- Holds a stepper motor beside a worm-gear block, so that a toothed belt can join their shafts.
- Datum: the worm's axis, at the block's end face, which is 27 mm wide. Four M3 threads lie there on a 20.6 mm square.
- The motor's axis is parallel, 8.5 mm to one side and 35.4 mm up. Its body lies back alongside the block.
- Motor face: 35.2 mm square, pilot 22 mm across and 2 mm high, four M3 threads on a 26 mm square.
- The belt needs about 1 mm of tension travel. Its pull reaches 80 N.
- The worm's pulley, 25 mm across, starts 4 mm beyond the block's face, and the belt starts at 5.5 mm.
- A ring inside the block is adjusted by two pin holes on a 14.5 mm circle, which must stay reachable.
- Dry, greased housing; 600 a year.

Everything has to fit in the 4 mm between block and pulley. A flat plate of 3.2 mm leaves 0.8 mm. The pulley's rim overlaps the block's screws, so those four holes are countersunk. The countersinks are 6.8 mm across but centred 3.2 mm from the edges of a plate as wide as the block, and would break through them by 0.2 mm. So the plate has a round ear at each of these screws, which reaches 14.5 mm from the worm's axis, not 13.5 mm, and leaves 0.8 mm of edge. Between the ears the sides stay at 13.5 mm: on the pan axis the block slides into the housing past its worm wheel with 0.4 mm to spare, and a plate 1 mm wider all along would catch on the wheel. The motor's screws may have low button heads, since the belt runs 2.3 mm above the plate.

For tension, the four motor holes and the pilot opening are slots with 1 mm of travel. They run in the 35.4 mm direction, nearly along the line between the shafts. The pilot slot is 22.5 mm wide and leaves the pilot 0.25 mm on either side. The screws have only 0.2 mm in their 3.4 mm slots, so they guide the motor as it slides.

The opening round the worm is 19 mm. It clears the shaft and leaves the adjusting ring's pin holes in reach, with 4 mm of metal on either side.

Aluminium 5052-H32 sheet is laser-cut with all its slots in one pass. Only the countersinks need a second step, in a drill jig.

CAD program (FreeCAD, mm):

```python
"""Motor plate. The motor slides away from the worm in its slots to tension the belt."""

import math
import FreeCAD as App
import Part
from FreeCAD import Vector

CLEAR = {2: 2.4, 3: 3.4, 4: 4.5, 5: 5.5, 6: 6.6}
SINK = {2: 4.5, 3: 6.8, 5: 11.3}    # countersinks for ISO 10642
BLOCK_W = 27
BLOCK_LIP_D = 19
CORNER_SQUARE = 20.6
MOTOR_HOLES = 26
MOTOR_PILOT_D = 22
BELT_CENTRES, MOTOR_ASIDE, TENSION_SLOT = 36.44, 8.5, 1     # between the shafts; the motor's offset to one side; the slots' travel
MOTOR_PLATE_W, MOTOR_PLATE_T = 37, 3.2
SINK_EDGE = 0.8                     # metal left round the countersinks
MOTOR_AT = (-MOTOR_ASIDE, math.sqrt(BELT_CENTRES ** 2 - MOTOR_ASIDE ** 2))


def square_of(side):
    return [(i * side / 2, j * side / 2) for i, j in ((1, 1), (-1, 1), (-1, -1), (1, -1))]


def upright_edges(shape):
    return [e for e in shape.Edges if e.BoundBox.ZLength > MOTOR_PLATE_T / 2]


def slot(x, y, d):
    """A slot along y, centred on (x, y), through the plate."""
    r, t = d / 2, TENSION_SLOT / 2
    a, b = Vector(x + r, y - t, 0), Vector(x + r, y + t, 0)
    c, e = Vector(x - r, y + t, 0), Vector(x - r, y - t, 0)
    wire = Part.Wire([
        Part.LineSegment(a, b).toShape(),
        Part.Arc(b, Vector(x, y + t + r, 0), c).toShape(),
        Part.LineSegment(c, e).toShape(),
        Part.Arc(e, Vector(x, y - t - r, 0), a).toShape(),
    ])
    return Part.Face(wire).extrude(Vector(0, 0, MOTOR_PLATE_T))


def countersunk(m, depth, x, y):
    """A countersunk hole, down from the top of the plate."""
    hole = Part.makeCylinder(CLEAR[m] / 2, depth, Vector(x, y, MOTOR_PLATE_T - depth))
    sink = Part.makeCone(0, SINK[m] / 2, SINK[m] / 2, Vector(x, y, MOTOR_PLATE_T - SINK[m] / 2))
    return hole.fuse(sink)


CORNER_SCREWS = square_of(CORNER_SQUARE)

block = Part.makeBox(BLOCK_W, MOTOR_AT[1], MOTOR_PLATE_T, Vector(-BLOCK_W / 2, -BLOCK_W / 2, 0))
block = block.makeFillet(2, upright_edges(block))

# ears; between them the sides stay flush, to pass the worm wheel
ears = [Part.makeCylinder(SINK[3] / 2 + SINK_EDGE, MOTOR_PLATE_T, Vector(x, y, 0)) for x, y in CORNER_SCREWS]

motor_plate = Part.makeBox(MOTOR_PLATE_W, MOTOR_PLATE_W, MOTOR_PLATE_T,
                           Vector(MOTOR_AT[0] - MOTOR_PLATE_W / 2, MOTOR_AT[1] - MOTOR_PLATE_W / 2, 0))
motor_plate = motor_plate.makeChamfer(3, upright_edges(motor_plate))

plate = block.multiFuse(ears + [motor_plate]).removeSplitter()

plate = plate.cut(slot(MOTOR_AT[0], MOTOR_AT[1], MOTOR_PILOT_D + 0.5))
for x, y in square_of(MOTOR_HOLES):
    plate = plate.cut(slot(MOTOR_AT[0] + x, MOTOR_AT[1] + y, CLEAR[3]))
plate = plate.cut(Part.makeCylinder(BLOCK_LIP_D / 2, MOTOR_PLATE_T))
for x, y in CORNER_SCREWS:
    plate = plate.cut(countersunk(3, MOTOR_PLATE_T, x, y))

result = plate.removeSplitter()
Part.show(result)
```
